Each of the three drop sides of a cargo bed swings down on two hinges, and this is the fixed half of a hinge. It sits on the flat outer face of the bed's frame tube, which is 60 mm high, with the hinge line 12.5 mm out from that face and 22 mm below the bed's top. An M10 bolt runs through it and through the side's 6 mm leaf at one end, with a nylon washer between. The side turns 175 degrees, and somebody will step on it when it hangs down: allow 1 kN on one hinge. It stays out in the rain. 1,800 a year.

A round bar laid against the frame puts the hinge line exactly one radius out, so 25 mm bar gives the 12.5 mm with no fitting. I turn it from S235, bore it and weld it on along both sides.

The bore is 10.3 mm, which lets the M10 bolt turn after the heat of welding and leaves a wall of over 7 mm. The length is 40 mm. That gives two 40 mm weld runs against the step load and keeps the bolt from tilting, since the leaf hangs on one end only. With 1 kN on the leaf, 25 mm from the knuckle's middle, the bolt bears with about 12 MPa at the near end.

Both ends are faced square for the washer, and the edges are broken by 0.5 mm. The knuckle is the same from either end, so it can't be welded on the wrong way round.

CAD program (CadQuery, mm):

```python
"""Knuckle."""

import cadquery as cq

KNUCKLE_D = 25
KNUCKLE_L = 40
KNUCKLE_BORE = 10.3
EDGE = 0.5

result = (
    cq.Workplane("XY")
    .circle(KNUCKLE_D / 2)
    .circle(KNUCKLE_BORE / 2)
    .extrude(KNUCKLE_L / 2, both=True)
    .faces("<Z or >Z")
    .edges()
    .chamfer(EDGE)
)
```
